Front half of a card reader's head; everything inside hangs on it. Datum: middle of the face, y up, depth backwards, mm.
- Rear shell: edge at depth 10.2, which leaves the seam 0.2 open, so that the case screws clamp bosses and main board; outline 100x159, ends bowed R400, sides closing 0.85° upwards, corners R11 (top), R18. Its lip runs 1.25 inside the outline, up to depth 8.75.
- Two flush panels, 1.2 thick with film: above y 19.4, below y 15.4.
- Display module: 77.4x52.4, centre y 44, front at depth 3.6; visible area 69x36 at y 47.
- Light guide: rim 68.2x48.7 at y -28, shoulder at depth 2.6.
- Four light pipes, 4.7x2.7, 2.25° apart on R397.2 about y -320.5.
- Antenna board: depth 7; 2.2 screws at (±31, 3), (±31, -59).
- Main board: depth 11.1; 2.2 screws at (±43, 3); 3 mm case screws at (±42, 62), (±43, -58).
- Taps of 5 N; a 13.56 MHz loop lies behind.
- 20,000 yearly.

One moulding has to locate two boards, a display and a light guide, so I make it in ABS, with every boss drawn in the same direction. Silver paint goes on top; it must be non-conductive because of the loop.

The panels lie in recesses 1.2 mm deep with a 4 mm crossbar between them. That leaves a 1.4 mm floor, which the light guide's shoulder bears on. The display opening is 72 x 39 mm, 1.5 mm larger all round than the visible area, so its edge stays hidden. Six short ribs fence the module with 0.25 mm of play.

Bosses are 6.2 mm across for the 3 mm screws and 4.8 mm for the 2.2 mm ones. Their pilot holes stop 0.9 mm short of the recess floor, so no hole shows through. Ribs 1.3 mm thick tie the outer bosses to the side walls. A rebate 1.1 mm in from the outline and 1.6 mm deep takes the shell's lip with 0.15 mm of side play.

The model, in FreeCAD:

```python
"""Front frame."""

import math

import FreeCAD as App
import Part
from FreeCAD import Vector

WIDTH = 100
LENGTH = 159
END_RADIUS, TOP_CORNER, BOTTOM_CORNER, SIDE_TAPER = 400, 11, 18, 0.85
DRAFT = 0.6
RIB = 1.3
PLAY, CUT_PLAY = 0.15, 0.25  # clearance a side, for moulded and for cut pieces
SEAM_Z = -10
FLOOR_Z = -2.6
FRAME_SKIN = [(0, 3.5, 6.3), (-4.5, 0.3, 0.4), (SEAM_Z, 0, 0)]
FRAME_ROOM = [(FLOOR_Z, 4.3, 6.6), (-5.5, 2.4, 2.6), (SEAM_Z - 1, 2.2, 2.2)]
SHOULDER_R, EDGE_R = 4, 1.5
LAP_INSET, LAP_HEIGHT = 1.1, 1.6  # lap of the seam
PANEL_INSET, PANEL_T, MASK_T = (4.5, 7.8), 1, 0.2
MASK_Z = -PANEL_T - MASK_T
BAR_Y, BAR_WIDTH = 17.4, 4
WINDOW_Y = 47
TAP_Y = -28
RING = (67.5, 48)
RING_CORNER = 8
LAMP, LAMP_Y, LAMP_PITCH = (5, 3), 76.7, 2.25  # the pitch in degrees along the top edge
LAMP_ANGLES = [LAMP_PITCH * n for n in (1.5, 0.5, -0.5, -1.5)]
ARC_Y = LENGTH / 2 - END_RADIUS  # centre of the top edge's arc
LCD = (77.4, 52.4, 5.5)
LCD_Y = 44
LCD_OPENING = (72, 39)
FENCE_HEIGHT, FENCE_LENGTH, FENCE_PITCH = 3, 24, 36
GUIDE_MARGIN = 0.35
MAIN_Z = -11.1
ANTENNA_Z = -7
CASE_SCREWS = [(side * x, y) for x, y in ((42, 62), (43, -58)) for side in (-1, 1)]
MAIN_SCREWS = [(x, 3) for x in (-43, 43)]
ANTENNA_SCREWS = [(x, y) for y in (31, -31) for x in (-31, 31)]
BIG_PILOT = 2.4
BIG_BOSS = 6.2
SMALL_PILOT = 1.75
SMALL_BOSS = 4.8
PILOT_END_Z = MASK_Z - 0.9


def flip(p):
    return Vector(-p.x, p.y, p.z)


def outline(side, end):
    """The head's outline, widest at its lower corners, set in at its sides and its bowed ends."""
    lean = math.radians(SIDE_TAPER)
    normal = Vector(math.cos(lean), math.sin(lean), 0)
    along = Vector(-math.sin(lean), math.cos(lean), 0)
    foot = Vector(WIDTH / 2 + 0.3 - side, -LENGTH / 2 - 1, 0)
    end_radius = END_RADIUS - end

    # start, middle and end of each right-hand corner's arc, from the side to the bowed end
    corners = []
    for way, r in ((-1, BOTTOM_CORNER - side), (1, TOP_CORNER - side)):
        arc_centre = Vector(0, way * ARC_Y, 0)
        across = normal.dot(foot - arc_centre) - r
        rise = math.sqrt((end_radius - r) ** 2 - across**2)
        out = normal * across + along * (way * rise)
        centre = arc_centre + out
        out.normalize()
        halfway = normal + out
        halfway.normalize()
        corners.append([centre + d * r for d in (normal, halfway, out)])
    (b1, b2, b3), (t1, t2, t3) = corners

    top = Vector(0, LENGTH / 2 - end, 0)
    curves = [
        Part.LineSegment(b1, t1),
        Part.Arc(t1, t2, t3),
        Part.Arc(t3, top, flip(t3)),
        Part.Arc(flip(t3), flip(t2), flip(t1)),
        Part.LineSegment(flip(t1), flip(b1)),
        Part.Arc(flip(b1), flip(b2), flip(b3)),
        Part.Arc(flip(b3), -top, b3),
        Part.Arc(b3, b2, b1),
    ]
    return Part.Wire([c.toShape() for c in curves])


def hull(sections):
    wires = [outline(side, end).translated(Vector(0, 0, z)) for z, side, end in sections]
    return Part.makeLoft(wires, True, True)


def edges_at(shape, z):
    return [e for e in shape.Edges if all(abs(v.Z - z) < 1e-4 for v in e.Vertexes)]


def upright_edges(shape):
    return [e for e in shape.Edges if abs(e.tangentAt(e.FirstParameter).z) > 0.9]


def posts(places, d, z_from, z_to):
    """Round bosses or their holes, narrowing from z_from to z_to."""
    height = abs(z_to - z_from)
    end_r = d / 2 - height * math.tan(math.radians(DRAFT))
    way = Vector(0, 0, 1 if z_to > z_from else -1)
    return [Part.makeCone(d / 2, end_r, height, Vector(x, y, z_from), way) for x, y in places]


def bars(places, length, width, height):
    """Straight ribs that hang from the floor, narrowing downwards."""
    x, y = length / 2, width / 2
    draw = height * math.tan(math.radians(DRAFT))
    down = App.Rotation(Vector(1, 0, 0), -90)
    shapes = []
    for place in places:
        bar = Part.makeWedge(-x, 0, -y, draw - y, draw - x, x, height, y, y - draw, x - draw)
        bar.Placement = App.Placement(Vector(place[0], place[1], FLOOR_Z), down)
        shapes.append(bar)
    return shapes


def opening(length, width, corner, y):
    """A rounded rectangular opening, from the front down to the seam."""
    block = Part.makeBox(length, width, -SEAM_Z, Vector(-length / 2, y - width / 2, SEAM_Z))
    return block.makeFillet(corner, upright_edges(block))


def ring(grow):
    """The opening of the lit ring, grown or shrunk."""
    return opening(RING[0] + 2 * grow, RING[1] + 2 * grow, RING_CORNER + grow, TAP_Y)


def panel(upper):
    """The black field above or below the crossbar."""
    way = 1 if upper else -1
    bar_edge = BAR_Y + way * BAR_WIDTH / 2
    start = bar_edge if upper else bar_edge - LENGTH
    field = Part.Face(outline(*PANEL_INSET)).extrude(Vector(0, 0, MASK_Z))
    field = field.common(Part.makeBox(2 * WIDTH, LENGTH, -MASK_Z, Vector(-WIDTH, start, MASK_Z)))
    corners = [e for e in upright_edges(field) if abs(e.CenterOfMass.y - bar_edge) < 1e-4]
    return field.makeFillet(0.8, corners)


def outward(places, by):
    return [(x + by if x > 0 else x - by, y) for x, y in places]


# ribs that tie the bosses to the wall
ribs = bars(
    outward(CASE_SCREWS + MAIN_SCREWS, BIG_BOSS), 2 * BIG_BOSS, RIB, FLOOR_Z - (ANTENNA_Z - 1)
)
room = hull(FRAME_ROOM).cut(ribs)

frame = hull(FRAME_SKIN)
frame = frame.makeFillet(SHOULDER_R, edges_at(frame, FRAME_SKIN[1][0]))
frame = frame.makeFillet(EDGE_R, edges_at(frame, 0))
frame = frame.cut(room)

# rebate for the shell's lip
lap = Part.Face(outline(LAP_INSET, LAP_INSET)).extrude(Vector(0, 0, LAP_HEIGHT))
frame = frame.cut(lap.translated(Vector(0, 0, SEAM_Z)))

# recesses of the two panels
for upper in (True, False):
    frame = frame.cut(panel(upper))

# openings for display, light guide and lamps
frame = frame.cut(opening(LCD_OPENING[0], LCD_OPENING[1], 4, WINDOW_Y))
frame = frame.cut(ring(GUIDE_MARGIN + PLAY))

r = LAMP[1] / 2
x = LAMP[0] / 2 - r
slot = Part.Wire(
    [
        Part.LineSegment(Vector(-x, -r, 0), Vector(x, -r, 0)).toShape(),
        Part.Arc(Vector(x, -r, 0), Vector(x + r, 0, 0), Vector(x, r, 0)).toShape(),
        Part.LineSegment(Vector(x, r, 0), Vector(-x, r, 0)).toShape(),
        Part.Arc(Vector(-x, r, 0), Vector(-x - r, 0, 0), Vector(-x, -r, 0)).toShape(),
    ]
)
lamp = Part.Face(slot).extrude(Vector(0, 0, SEAM_Z)).translated(Vector(0, LAMP_Y, 0))
for angle in LAMP_ANGLES:
    frame = frame.cut(lamp.rotated(Vector(0, ARC_Y, 0), Vector(0, 0, 1), angle))

# fence round the display module
fence_x = (LCD[0] + RIB + 2 * CUT_PLAY) / 2
fence_y = (LCD[1] + RIB + 2 * CUT_PLAY) / 2
frame = frame.fuse(
    bars([(side * fence_x, LCD_Y) for side in (-1, 1)], RIB, FENCE_LENGTH, FENCE_HEIGHT)
)
frame = frame.fuse(
    bars(
        [(i * FENCE_PITCH / 2, LCD_Y + j * fence_y) for i in (-1, 1) for j in (-1, 1)],
        FENCE_LENGTH,
        RIB,
        FENCE_HEIGHT,
    )
)

for places, boss, pilot, z in (
    (CASE_SCREWS, BIG_BOSS, BIG_PILOT, MAIN_Z),
    (MAIN_SCREWS, SMALL_BOSS, SMALL_PILOT, MAIN_Z),
    ([(x, TAP_Y + y) for x, y in ANTENNA_SCREWS], SMALL_BOSS, SMALL_PILOT, ANTENNA_Z),
):
    frame = frame.fuse(posts(places, boss, FLOOR_Z, z))
    frame = frame.cut(posts(places, pilot, z, PILOT_END_Z))

result = frame.removeSplitter()
Part.show(result)
```
